At the tail of a racing quadcopter this part holds two antennas, each a cylinder 13 mm in diameter and 11 mm long, its outer edge rounded to 1.5 mm, with a 3.5 x 5 mm stem and a thin cable beneath, pointing aft and about 90 degrees apart so that one always faces the pilot. Taking the craft's centre and the lower plate's upper face as datum, it slides by hand over two posts, 5 mm in diameter and 25 mm tall, at x = ±10.5, y = 79.5 mm, before the upper plate closes over them at z = 25; both plates end by y = 84. The cables run forward to plugs at x = ±3, z = 13.5, which reach back to y = 76.5, the ground is at z = -13.5, antennas must survive crashes and be replaceable, and the yearly need is 600.

Two hollow cups at different slants, joined behind a cable window, would need a mould with several moving cores. At 600 a year I print the part in PA12 powder instead.

The cups lean 43 and 135 degrees from upright, so the antennas stand 92 degrees apart. The lower cup clears the ground by about 6.5 mm. Each cup is bored 13.8 mm, with two ribs that grip the antenna and end in barbs 0.35 mm over its shoulder. Because only the ribs touch the antenna's side, the cup can spring oval to let an antenna in or out. The necks below have 1.2 mm walls that give in a crash.

The sleeves fill the 25 mm between the plates, so the mount can't slide up or down. Only their top 3 mm is tight, drilled to 4.9 mm for the 5 mm posts. Below that the bore is 5.4 mm, so the mount pushes on by hand. A rounded bay in front clears the plugs, and an 11 x 9 mm window leads the cables into both necks.

The part in build123d (millimetres):

```python
"""Antenna mount. In the craft's coordinates: z = 0 is the ground, and the lower plate's upper face lies at z = 13.5."""

import math
from build123d import *

SKID_H = 5.5
ARM_T = 5
MAIN_T = 3
POST_L = 25
POST_D = 5
Z_ARM = SKID_H
Z_MAIN = Z_ARM + ARM_T
Z_DECK = Z_MAIN + MAIN_T
Z_TOP = Z_DECK + POST_L
TAIL_X, TAIL_Y = 10.5, 79.5
TAIL_POSTS = [(s * TAIL_X, TAIL_Y) for s in (1, -1)]
MOUTH = 0.3
SLEEVE_D, MOUNT_GRIP = 8, 0.1
SLEEVE_BAND, SLEEVE_FREE = 3, 5.4  # only a band at the top is tight; the bore below it is printed free, so the mount goes on and off by hand
MOUNT_H, MOUNT_BACK, MOUNT_BAY = 14, (7, 90.5), (0, 75.5, -6.5)
CUP_D, CUP_L, CUP_NECK, CUP_TAPER, CUP_EDGE = 16.8, 13, 14.6, 2.5, 1
CUPS = [(89.7, 32.6, 43, 26), (88, 28.3, 135, 23)]  # root y, root z, lean from upright, length
CUP_BORE, CUP_RIB, NECK_WALL = 13.8, 4, 1.2
BARB, BARB_AT, ANTENNA_SUNK = 0.35, 2.25, 2  # how far a barb stands over the antenna's shoulder; how deep its tip and the antenna lie in the mouth
ANTENNA_D = 13
ANTENNA_L = 11
COAX_BORE = 5.5
COAX_WINDOW = (11, 9, 10)
COAX_WINDOW_R = 2
UP = (Align.CENTER, Align.CENTER, Align.MIN)
DOWN = (Align.CENTER, Align.CENTER, Align.MAX)


def polar(r, angle):
    return Vector(r * math.cos(math.radians(angle)), r * math.sin(math.radians(angle)))


def rounded(corners):
    """A polygon with its own radius at each corner."""
    with BuildSketch(mode=Mode.PRIVATE) as shape:
        with BuildLine():
            Polyline([c[:2] for c in corners], close=True)
        make_face()
        for x, y, r in corners:
            if r:
                fillet(shape.vertices().sort_by_distance((x, y, 0))[0], r)
    return shape.sketch


def tangent(a, b):
    """The ends of the straight run from circle a to circle b; each is (x, y, r), r negative where the run turns clockwise."""
    span = Vector(b[0] - a[0], b[1] - a[1])
    side = polar(1, math.degrees(math.atan2(span.Y, span.X) - math.asin((b[2] - a[2]) / span.length)) - 90)
    return Vector(a[:2]) + side * a[2], Vector(b[:2]) + side * b[2]


def belt(*circles):
    """The outline that a belt takes round the circles, anticlockwise."""
    with BuildSketch(mode=Mode.PRIVATE) as shape:
        with BuildLine():
            runs = [Line(*tangent(a, b)) for a, b in zip(circles, circles[1:] + circles[:1])]
            for a, b in zip(runs, runs[1:] + runs[:1]):
                TangentArc(a @ 1, b @ 0, tangent=a % 1)
        make_face()
    return shape.sketch


def turned(points):
    """The half section (r, z) of a round piece."""
    with BuildSketch(Plane.XZ, mode=Mode.PRIVATE) as section:
        add(rounded([(*p, 0)[:3] for p in points]))
    return section.sketch


def lead_ins(places, d, z, mouth=MOUTH):
    """The chamfers of holes in an underside (z = 0) or a top face."""
    with BuildPart(mode=Mode.PRIVATE) as cones:
        with Locations(*[Location((*tuple(p)[:2], z), (180 * bool(z), 0, 0)) for p in places]):
            Cone(d / 2 + mouth, d / 2 - 0.1, mouth + 0.1, align=UP)
    return cones.part


def cup_plane(y, z, lean, along=0):
    way = Vector(0, math.sin(math.radians(lean)), math.cos(math.radians(lean)))
    return Plane(Vector(0, y, z) + way * along, x_dir=(1, 0, 0), z_dir=way)


def cup_hollow(length):
    """A seat with two barbed ribs, over a thin-walled neck that gives in a crash. The cup springs oval to let the antenna in or out."""
    seat, neck, floor = CUP_BORE / 2, CUP_NECK / 2 - NECK_WALL, length - ANTENNA_L - ANTENNA_SUNK
    grip, tip, catch = (ANTENNA_D - MOUNT_GRIP) / 2, ANTENNA_D / 2 - BARB, length - BARB_AT
    with BuildPart(mode=Mode.PRIVATE) as hollow:
        with BuildSketch(Plane.XY.offset(floor)):
            Circle(seat)
            Rectangle(CUP_D, CUP_RIB, mode=Mode.SUBTRACT)
        extrude(amount=length - floor)
        revolve(turned([(0, -1), (COAX_BORE / 2, -1), (COAX_BORE / 2, NECK_WALL), (neck, NECK_WALL), (neck, floor), (grip, floor),
                        (grip, catch - (grip - tip)), (tip, catch), (tip, catch + BARB), (seat, length), (0, length)]), Axis.Z)
    return hollow.part


r, (back_x, back_y), bore, free = SLEEVE_D / 2, MOUNT_BACK, POST_D - MOUNT_GRIP, SLEEVE_FREE / 2
with BuildPart() as mount:
    with BuildSketch(Plane.XY.offset(Z_TOP)):
        add(belt((TAIL_X, TAIL_Y, r), (back_x, back_y, r), (-back_x, back_y, r), (-TAIL_X, TAIL_Y, r), MOUNT_BAY))
    extrude(amount=-MOUNT_H)
    with Locations(*[(x, y, Z_DECK) for x, y in TAIL_POSTS]):
        Cylinder(r, POST_L - MOUNT_H, align=UP)
    for y, z, lean, length in CUPS:
        with BuildPart(mode=Mode.PRIVATE) as cup:
            revolve(turned([(0, 0), (CUP_NECK / 2, 0), (CUP_NECK / 2, length - CUP_L - CUP_TAPER), (CUP_D / 2, length - CUP_L), (CUP_D / 2, length, CUP_EDGE), (0, length)]), Axis.Z)
        add(cup_plane(y, z, lean) * cup.part)
    add([cup_plane(y, z, lean) * cup_hollow(length) for y, z, lean, length in CUPS], mode=Mode.SUBTRACT)
    with BuildSketch(Plane.XZ.offset(-TAIL_Y)):
        with Locations((0, Z_TOP - MOUNT_H / 2)):
            RectangleRounded(*COAX_WINDOW[:2], COAX_WINDOW_R)
    extrude(amount=-COAX_WINDOW[2], mode=Mode.SUBTRACT)
    with BuildPart(mode=Mode.PRIVATE) as room:  # the window ends in a half round that opens both necks into one room
        Cylinder(COAX_WINDOW[0] / 2, COAX_WINDOW[1])
        fillet(room.edges().filter_by(GeomType.CIRCLE), COAX_WINDOW_R)
    add(Location((0, TAIL_Y + COAX_WINDOW[2], Z_TOP - MOUNT_H / 2)) * room.part, mode=Mode.SUBTRACT)
    with Locations(*[(x, y, Z_TOP) for x, y in TAIL_POSTS]):
        Hole(bore / 2, POST_L)
    with Locations(*[(x, y, Z_TOP - SLEEVE_BAND) for x, y in TAIL_POSTS]):
        Cylinder(free, POST_L - SLEEVE_BAND, align=DOWN, mode=Mode.SUBTRACT)
        Cone(free, free - MOUTH, MOUTH, align=UP, mode=Mode.SUBTRACT)
    add(Location((0, 0, Z_DECK)) * lead_ins(TAIL_POSTS, SLEEVE_FREE, 0), mode=Mode.SUBTRACT)

result = mount.part
```
